- Job: the front cover of a robot's wheeled base; it also holds sensors and trims.
- Datum: the floor under the middle of the drive axle; y is distance ahead, z height.
- Fixing: M4 threads in the underside of two plates: z 86, x ±75, y 225; and z 233, x ±55, y 226. Screws come from below.
- Neighbours: bumper top at z 79, sliding 10 mm back; side covers from x ±159; slot floor with its top at z 266.
- Trims, 2 mm thick, 300 mm wide, curved to radius 280 about a vertical axis 25 mm behind the axle: 28 high at z 183, 34 high at z 116.
- Flat camera window 97 x 13 x 2 at z 251, y 242; the camera, its front at y 237, z 252, looks 12 degrees down and sees 46 degrees from top to bottom.
- Sensors, 16 mm round, pushed in from behind and glued: x 0 and ±118 at z 183; x 0 and ±105 at z 116.
- Two infrared beams, aimed 20 degrees down and 18 degrees outward, each through a 12 mm hole at x ±130, z 124.
- Wiped daily; knocked by feet.
- 500 a year.

Ten fittings and several recesses on one curved skin call for a moulding; on a formed sheet each collar and lug would be glued. It is ABS with a 3 mm wall, painted.

The skin is a drum of radius 280, the trims' own curve, so they lie flush in pockets 2.1 mm deep. The pockets follow the trims' outline, and their draft starts at their own curved floor, which leaves a gap of 0.6 mm all round. Draft from a flat plane behind the skin would open a groove up to 2.4 mm wide along each trim, where a daily wipe would miss the dirt. Above 238 mm a flatter facet leans back, and the flat camera window sits sunk in it. The lower side of that recess falls away at 22 degrees to open the camera's view downward.

Everything points along the mould's single forward pull: six collars that locate the sensors, their ports, the two beam holes and four lugs. The lugs are 20 mm wide and reach back under the plates. Their 4.5 mm screw holes run across the pull, so they are drilled afterwards. The lower edge is at 80.5 mm, which leaves the bumper 1.5 mm to slide under.

The model, in CadQuery:

```python
"""Base front. Here y runs rearward, so the brief's distances ahead are negative; x and z are as in the brief."""

import math
import cadquery as cq

SIDES = (1, -1)  # the robot's left, then its right
WALL = 3
SEAM = 0.6
CLEAR = {3: 3.4, 4: 4.5, 5: 5.5, 6: 6.6}  # ISO 273 clearance holes
PANE = 2
SLIT = (97, 13)
DECK_Z = 266
FRONT_HALF = 159
FRONT_R, FRONT_Y = 280, -255
FRONT_CENTRE = FRONT_Y + FRONT_R
FACET_Z, FACET_Y, FACET_R = 238, -243, 440  # where the facet starts, and the front and radius of its upper edge
FACET_LEAN = math.degrees(math.atan2(FACET_Y - FRONT_Y, DECK_Z - FACET_Z))
BASE_SLIT_Z, BASE_SLIT_Y = 251, -242
SILL = 20  # the window's sill falls away under the camera's view
STRIP_HALF, BEIGE_STRIP, BLACK_STRIP = 150, (183, 28), (116, 34)  # middle, height
RAIL_TOP = 79
NOTCH_Z = RAIL_TOP + 1.5
PLATE_Z = 86
UPPER_Z = 233
LUG_T, LUG_W = 2.5, 20
FRONT_LUGS_LOW, FRONT_LUGS_HIGH = [(s * 75, -225) for s in SIDES], [(s * 55, -226) for s in SIDES]
SONAR_X = 118
RANGER_X, SENSOR_D = 105, 16
CLIFF_PORT = (130, 124, 12)


def cos(angle):
    return math.cos(math.radians(angle))


def tan(angle):
    return math.tan(math.radians(angle))


def front_y(x, radius):
    return FRONT_CENTRE - math.sqrt(radius**2 - x**2)


def rod(start, end, d, d_end=None):
    """A cylinder or cone from one point to another."""
    start = cq.Vector(*start)
    way = cq.Vector(*end) - start
    if d_end:
        solid = cq.Solid.makeCone(d / 2, d_end / 2, way.Length, start, way)
    else:
        solid = cq.Solid.makeCylinder(d / 2, way.Length, start, way)
    return cq.Workplane(obj=solid)


def rounded(width, height, radius):
    if 2 * radius >= height:
        return cq.Sketch().slot(width - height, height)
    return cq.Sketch().rect(width, height).vertices().fillet(radius)


def recess(width, height, radius, at, floor, mouth, t, sill=0):
    """A drafted recess along y; with t, the same grown by a wall. sill: the angle at which its lower side falls away, to which the draft of 2 degrees adds."""
    drop = abs(mouth - floor) * tan(sill)
    floor += math.copysign(t, floor - mouth)
    grow = t + abs(mouth - floor) * tan(2)
    inner = rounded(width + 2 * t, height + 2 * t, radius + t)
    outer = rounded(width + 2 * grow, height + 2 * grow + drop, radius + grow)
    return (
        cq.Workplane("XZ", origin=(at[0], floor, at[1]))
        .placeSketch(inner, outer.moved(cq.Location(cq.Vector(0, -drop / 2, floor - mouth))))
        .loft(ruled=True)
    )


def lug(x, y, z, length=35, reach=10):
    """A drafted lug whose screw stands at x, y, z. It runs forward into the wall, lies below the seat, and bears on its plate at reach."""
    ends = []
    for d in (-8, length):
        half = LUG_W / 2 + d * tan(1)
        face, back = z - (reach - d) * tan(0.55), z - (LUG_T + d * tan(0.6))
        corners = [(half, face), (half, back), (-half, back), (-half, face)]
        ends.append(cq.Wire.makePolygon([cq.Vector(x + u, y - d, v) for u, v in corners], close=True))
    return cq.Workplane(obj=cq.Solid.makeLoft(ends, True))


def holes(spots, d, z, depth):
    """Upright round pins to cut holes with, centred on height z."""
    return cq.Workplane("XY", origin=(0, 0, z)).pushPoints(spots).circle(d / 2).extrude(depth / 2, both=True)


def front_drum(t, top=DECK_Z + 30):
    return rod((0, FRONT_CENTRE, 20), (0, FRONT_CENTRE, top), 2 * (FRONT_R - t))


def behind_facet(t):
    """All behind the facet: a drum, flatter than the base front's, that leans back."""
    low, high, radius = 10, DECK_Z + 40, FACET_R - t / cos(FACET_LEAN)
    centre = cq.Vector(0, FRONT_Y + FACET_R - (FACET_Z - low) * tan(FACET_LEAN), low)
    foot = cq.Wire.makeCircle(radius, centre, cq.Vector(0, 0, 1))
    way = cq.Vector(0, (high - low) * tan(FACET_LEAN), high - low)
    return cq.Workplane(obj=cq.Solid.extrudeLinear(foot, [], way))


def strip_pocket(z, height, t):
    """A round-ended pocket that follows its strip, 0.5 clear all round. Its draft starts at its curved floor; with t, the same grown by a wall."""
    floor = FRONT_R - PANE - 0.1 - t
    turn = math.degrees(math.asin(STRIP_HALF / FRONT_R) - height / 2 / FRONT_R)  # from the middle to the centre of each round end

    def half(radius):
        return height / 2 + 0.5 + t + (radius - floor) * tan(2)

    low, high = floor - 5, floor + 20
    pocket = (
        cq.Workplane("YZ")
        .polyline([(-low, -half(low)), (-high, -half(high)), (-high, half(high)), (-low, half(low))])
        .close()
        .revolve(2 * turn, (0, 0, 0), (0, 1, 0))
        .rotate((0, 0, 0), (0, 0, 1), -turn)
    )
    low, high = floor - 10, floor + 25
    for s in SIDES:
        end = rod((0, -low, 0), (0, -high, 0), 2 * half(low) - 0.02, 2 * half(high) - 0.02)  # a hair slimmer than the band, so that their faces don't just touch
        pocket = pocket.union(end.rotate((0, 0, 0), (0, 0, 1), s * turn))
    return pocket.translate((0, FRONT_CENTRE, z)).cut(front_drum(PANE + 0.1 + t))


def base_front_skin(t):
    """A drum with a crescent facet at its top, and recesses for the two strips and the window."""
    skin = front_drum(t).intersect(behind_facet(t))
    for z, h in (BEIGE_STRIP, BLACK_STRIP):
        skin = skin.cut(strip_pocket(z, h, t))
    window = recess(SLIT[0] + 0.6, SLIT[1] + 0.6, SLIT[1] / 2, (0, BASE_SLIT_Z), BASE_SLIT_Y, -262, t, SILL)
    return skin.cut(window)


def sensor_y(x):
    """The front of a sensor that looks through a strip."""
    return round(front_y(abs(x) + SENSOR_D / 2, FRONT_R - PANE) + 1)


SENSORS = [(k * x, sensor_y(k * x), z) for x, z in ((SONAR_X, BEIGE_STRIP[0]), (RANGER_X, BLACK_STRIP[0])) for k in (-1, 0, 1)]
SOCKET_L = 12


def sensor_port(x, y, z):
    return rod((x, y + SOCKET_L, z), (x, y - 12, z), SENSOR_D + 0.6)


def sensor_socket(x, y, z):
    """A drafted collar behind a port."""
    bore = rod((x, y + SOCKET_L + 1, z), (x, y - 13, z), SENSOR_D + 0.5, SENSOR_D + 0.05)
    return rod((x, y + SOCKET_L, z), (x, y - 12, z), SENSOR_D + 4, SENSOR_D + 4.8).cut(bore)


def base_front():
    x, z, d = CLIFF_PORT
    ports = [sensor_port(*spot) for spot in SENSORS] + [rod((s * x, -205, z), (s * x, -235, z), d, d + 1) for s in SIDES]
    half = FRONT_HALF - SEAM / 2
    block = cq.Workplane("XY", origin=(0, -300, NOTCH_Z)).box(2 * half, 150, DECK_Z - NOTCH_Z, centered=(True, False, False))
    body = base_front_skin(0).intersect(block)
    for port in ports:
        body = body.cut(port)
    body = body.cut(recess(SLIT[0] - 5, SLIT[1] - 5, SLIT[1], (0, BASE_SLIT_Z), BASE_SLIT_Y + 8, BASE_SLIT_Y - 2, 0))
    body = body.cut(base_front_skin(WALL))

    sockets = [sensor_socket(*spot) for spot in SENSORS]
    lugs = [lug(x, y, z) for spots, z in ((FRONT_LUGS_LOW, PLATE_Z), (FRONT_LUGS_HIGH, UPPER_Z)) for x, y in spots]
    skin = base_front_skin(WALL / 2)
    for fitting in sockets + lugs:
        body = body.union(fitting.intersect(skin))
    return body


result = (
    base_front()
    .cut(holes(FRONT_LUGS_LOW, CLEAR[4], PLATE_Z, 10))
    .cut(holes(FRONT_LUGS_HIGH, CLEAR[4], UPPER_Z, 10))
)
```
